Four identical columns frame a robot's delivery cabin between a base plate and a roof, and any one must fit any corner. Heights in mm from the column's foot: an M5 screw enters from below; M4 screws from outside hold a bulkhead at 110 and 520 and the roof at 577, which lies 595 up; M4 bolts pass from outside to door brackets on the inner face at 135, 195, 385 and 445; and inner and outer neighbours stand 16 apart. At 491 an M5 screw holds a shoe, whose groove of 16.1 x 3 grips the outer face, and when the cabin hangs parked it pushes up with 167 N, 62 outside the column's axis; 8,000 a year, indoors.

All four columns share one section and one hole pattern, and at 8,000 a year an extrusion pays. It is 6063-T6, sawn to 591 mm, drilled and tapped. That leaves 4 mm under the roof.

The section is an I, 16 mm square outside. Two 3 mm flanges give the inner and outer faces that neighbours bear on. The outer one also enters the shoe's groove, which is only 0.1 mm wider than 16 mm. A plain extruded width of 16 mm can come out about 0.2 mm over, and the shoe would then not go on, so the flanges' width is limited to 16 +0/-0.4 mm: the same spread, set lower. That leaves the shoe 0.1 to 0.5 mm of play, so it is held level while its screw is tightened. The web is 9 mm thick, so the M5 thread in the foot keeps 2 mm of metal on each side.

The parked cabin bends the column with 167 x 0.062 = 10.4 N m, of which at most 10.4 x 491 / 577 = 8.8 N m act at the shoe, as the roof's screw holds the top at 577. With the M5 hole taken out, 396 mm³ of section modulus remain, so the stress is 22 MPa, far below yield.

Holes for bulkhead, roof and shoe are threaded. Those for the door brackets are 4.5 mm clearance.

The model, in build123d:

```python
"""Upright."""

import math
from build123d import *

SIDES = (-1, 1)  # signs for the two sides of a centre
FAR = 400  # where the drills start, well outside the column
CLEAR = {3: 3.4, 3.5: 3.9, 4: 4.5, 5: 5.5, 6: 6.6}  # ISO 273 clearance holes
THICK = 3
PLATE_T = 4
DECK_Z = 394
PAD_H = 4
DECK_TOP = DECK_Z + PLATE_T
BASE_Z = DECK_TOP + PAD_H
BASE_TOP = BASE_Z + THICK
ROOF_Z = 1000
UPRIGHT_L = ROOF_Z - 4 - BASE_TOP
ROOF_SCREW_Z = 982
HANGER_Z = 896
BULKHEAD_SCREW_Z = (515, 925)
HINGE_Z = (570, 820)
DRIVE_SCREWS = 60


def tan(degrees):
    return math.tan(math.radians(degrees))


def rod(d, start, way, length, draft=0):
    """A cylinder, or a cone that widens by draft."""
    plane = Plane(start, z_dir=way)
    return Solid.make_cone(d / 2, d / 2 + length * tan(draft), length, plane) if draft else Solid.make_cylinder(d / 2, length, plane)


def outline(points, radius=0, grow=0):
    with BuildSketch() as sketch:
        turn = sum(a[0] * b[1] - a[1] * b[0] for a, b in zip(points, [*points[1:], points[0]]))
        Polygon(*(points if turn > 0 else points[::-1]), align=None)
        if grow:
            offset(amount=grow, kind=Kind.INTERSECTION)
        if radius:
            fillet(sketch.vertices(), radius + grow)
    return sketch.face()


def cut(*solids):
    add(list(solids), mode=Mode.SUBTRACT)


def holes(d, points, plane=Plane.XY, start=-FAR, end=1200):
    cut(*(rod(d, plane.from_local_coords((u, v, start)), plane.z_dir, end - start) for u, v in points))


DRIVE_BOLT_Z = [z + side * DRIVE_SCREWS / 2 for z in HINGE_Z for side in SIDES]
UPRIGHT_HOLES = [(4, z - BASE_TOP) for z in (*BULKHEAD_SCREW_Z, ROOF_SCREW_Z)] + [(CLEAR[4], z - BASE_TOP) for z in DRIVE_BOLT_Z] + [(5, HANGER_Z - BASE_TOP)]
# The flanges' width, along x, is 16 +0/-0.4, to enter the shoe's groove of 16.1
UPRIGHT_SECTION = [(s * x, s * y) for s in SIDES for x, y in ((8, -8), (8, -5), (4.5, -5), (4.5, 5), (8, 5), (8, 8))]

with BuildPart() as part:
    extrude(outline(UPRIGHT_SECTION), UPRIGHT_L)
    holes(5, [(0, 0)], end=13)
    for d, z in UPRIGHT_HOLES:
        holes(d, [(0, z)], Plane.XZ)

result = part.part
```
